This piece closes the underside of a 1:50 crane model's carrier, keeps two axles in place, floors the outrigger boxes, and shows the axle housings and driveline from below; 10,000 are needed a year. From a datum on the table midway between the axles (x forward, z up, mm), 2.5 mm axles lie at x = ±38, z = 18.3, under 2.2 mm wide bearing lugs of the body at y = ±11.3 to 13.2, and the wheel hubs end at y = ±16; four body posts have shoulders at z = 13.75 and 2.4 mm studs below, at x = 58.9 and −62.5, y = ±5.5. The chassis opening runs from x = −80.4 to 71 and is 21.9 mm wide at its narrowest, its lower edge is at z = 12 by the boxes and 22 between them, and box openings 9.8 mm wide, centred on x = 66.7 and −70.3, reach y = ±23.5, where sliding beams with undersides at z = 14 press down with up to 22 N at y = ±11.

The plate must follow two levels, trap the axles and take the beams' tails, all in one piece. Die-cast zinc, painted, does this without joints, and everything on the underside tapers or runs along the draw.

The box floors are 1.45 mm thick with their tops at z = 13.75, which leaves the beams 0.25 mm. They are 9.4 mm wide in the 9.8 mm openings. Ramps rise to a 2 mm web between the boxes. The web is 21.5 mm wide, so it has 0.2 mm a side at the narrowest place.

Each axle lies in a slot that is open on top and 2.8 mm wide at its floor, which also clears the bearing lugs. The slot cuts through the web, so the housing below carries on with a 1.6 mm floor. The housings are 31.4 mm long and leave about 0.3 mm to each hub.

Four 2.6 mm holes take the studs. The differentials, transfer case and propeller shaft are cast on for show.

The model, in FreeCAD:

```python
"""Base plate. Floors of the outrigger boxes, axle housings and driveline"""

from math import radians, tan

import FreeCAD as App
import Part
from FreeCAD import Vector

PLAY = 0.2  # across a running, glued or staked fit
STUD_D = 2.4
AXLE_X, AXLE_Z, AXLE_D = 38, 18.3, 2.5
SKIRT = 12
SILL = 22
TAIL = -82
ROOM_Y = 11.2
PLATE_T = 2
BOXES = [(66.7, 1), (-70.3, -1)]  # middle of each box, and the way that it faces
BOX_Y = 23.5
LANE = 2.7
POST_X = 7.8
BEAM_Z = 14
BEAM_W = 4
PLATE_LOW = SKIRT + 0.3
PLATE_TOP = BEAM_Z - 0.25
POSTS = [(x - way * POST_X, y) for x, way in BOXES for y in (-5.5, 5.5)]  # they hold those floors against the beams' tails


def lean(height, draft):
    return height * tan(radians(draft))


def slab(outline, y):
    """A side view drawn out from -y to y."""
    points = [Vector(px, -y, pz) for px, pz in outline]
    return Part.Face(Part.makePolygon(points + points[:1])).extrude(Vector(0, 2 * y, 0))


def drafted_block(x, length, width, height, draft):
    """A block that hangs from the sill and narrows downwards."""
    a, b, d = length / 2, width / 2, lean(height, draft)
    block = Part.makeWedge(-a, 0, -b, -b + d, -a + d, a, height, b, b - d, a - d)
    block.rotate(Vector(0, 0, 0), Vector(1, 0, 0), -90)
    block.translate(Vector(x, 0, SILL))
    return block


PLATE_UNDERSIDE = [(TAIL + 1.8, PLATE_LOW), (-58.5, PLATE_LOW), (-52.5, SILL), (49, SILL), (55, PLATE_LOW), (70.8, PLATE_LOW)]


def axle_slot(x):
    return [(x - 1.5, SILL + 3), (x - 1.4, AXLE_Z - AXLE_D / 2 - 0.25), (x + 1.4, AXLE_Z - AXLE_D / 2 - 0.25), (x + 1.5, SILL + 3)]


half = LANE + BEAM_W / 2

plate = slab(PLATE_UNDERSIDE + [(70.8, PLATE_TOP), (56.2, PLATE_TOP), (50, SILL + PLATE_T), (-53.5, SILL + PLATE_T), (-59.7, PLATE_TOP), (TAIL + 1.8, PLATE_TOP)], ROOM_Y - 0.45)
plate = plate.fuse(slab([(-AXLE_X, SILL), (-AXLE_X, SILL - 2), (AXLE_X, SILL - 2), (AXLE_X, SILL)], 1.2))  # propeller shaft
plate = plate.fuse(drafted_block(0, 10, 8, 2.6, 10))  # transfer case

for x in (-AXLE_X, AXLE_X):
    housing = drafted_block(x, 6.6, 31.4, SILL - AXLE_Z + 3.1, 2)
    differential = Part.makeCone(10.5 / 2, 10.5 / 2 - lean(7.8, 12), 7.8, Vector(x, 0, SILL), Vector(0, 0, -1))
    plate = plate.fuse(housing).fuse(differential).cut(slab(axle_slot(x), 20))

for x, way in BOXES:
    plate = plate.fuse(
        Part.makeBox(2 * half, 2 * BOX_Y, PLATE_TOP - PLATE_LOW, Vector(x - half, -BOX_Y, PLATE_LOW))
    )

for x, y in POSTS:
    plate = plate.cut(
        Part.makeCylinder((STUD_D + PLAY) / 2, PLATE_TOP - PLATE_LOW, Vector(x, y, PLATE_LOW))
    )

result = plate.removeSplitter()
Part.show(result)
```
